The sheet is repeated 390 times to make a 195 mm stator stack for a six-pole servo motor: 1,170,000 a year.

Inside it turns a rotor of 78.8 mm, which needs at least 0.5 mm of air all round. Outside, an aluminium housing bored to 122 mm must hold the stack against 38 Nm, from 0 °C up to 115 °C. The housing outgrows the stack by up to 0.13 mm.

Eighteen coils lie in it, so there are 36 coil sides, evenly spaced. Each side is 54 wires of 0.9 mm, fed in from the bore, with a 0.25 mm liner round it and a 0.9 mm wedge to close it. Each pole sends 2.2 mWb through the stack, at 150 Hz. The stack is welded along its outside.

Over a million pieces a year calls for a progressive die. At 150 Hz plain steel would run hot, so the strip is 0.5 mm M400-50A with an insulating coat.

The bore is 80 mm, for 0.6 mm of air. The outside is 122.22 mm, so at least 0.09 mm of shrink remains at 115 °C.

Each slot widens from 4.8 to 7.2 mm between radii 41.2 and 55. That keeps the teeth parallel at 2.4 mm, so none of their length is a bottleneck. The bare copper, 54 × 0.636 = 34 mm², fills about 40% of the slot, which leaves room for enamel, liner and wedge. The mouth is 2.6 mm wide and passes the wires a few at a time.

Behind the slots 6 mm of iron carries half a pole's flux: 0.0011/(0.006 × 0.195) = 0.94 T. Six weld notches sit behind teeth, where they cost the least iron. At the rim they are wider than a tooth, 3.6 mm against 2.4 mm, and leave 5 mm to the nearest slot corners: 0.0011/(0.005 × 0.195) = 1.13 T there, still well below saturation.

CAD program (CadQuery, mm):

```python
"""Stator sheet."""

from math import cos, radians, sin
import cadquery as cq

STATOR_SHRINK = 0.22
STATOR_D = 122
STATOR_BORE = 80
STATOR_SHEET = 0.5
SLOTS = 36
SLOT_PITCH = 360 / SLOTS
SLOT_MOUTH, SLOT_LIP_R = 2.6, 40.8
SLOT_IN_R, SLOT_OUT_R, SLOT_IN_W, SLOT_OUT_W = 41.2, 55, 4.8, 7.2
WELD_ANGLES, WELD_NOTCH_D, WELD_NOTCH_R = range(30, 360, 60), 4, 62


def polar(r, angle):
    return r * cos(radians(angle)), r * sin(radians(angle))


def circle_of(pcd, angles):
    return [polar(pcd / 2, a) for a in angles]


def slot_outline():
    side = [(STATOR_BORE / 2 - 1, SLOT_MOUTH / 2), (SLOT_LIP_R, SLOT_MOUTH / 2), (SLOT_IN_R, SLOT_IN_W / 2), (SLOT_OUT_R, SLOT_OUT_W / 2)]
    return [(x, -y) for x, y in side] + side[::-1]


slot = cq.Workplane("XY").polyline(slot_outline()).close().extrude(STATOR_SHEET).val()

sheet = (
    cq.Workplane("XY")
    .circle((STATOR_D + STATOR_SHRINK) / 2)
    .circle(STATOR_BORE / 2)
    .extrude(STATOR_SHEET)
    .polarArray(0, SLOT_PITCH / 2, 360, SLOTS)
    .eachpoint(lambda loc: slot.moved(loc), combine="cut")
)

notches = (
    cq.Workplane("XY")
    .pushPoints(circle_of(2 * WELD_NOTCH_R, WELD_ANGLES))
    .circle(WELD_NOTCH_D / 2)
    .extrude(STATOR_SHEET)
)

result = sheet.cut(notches)
```
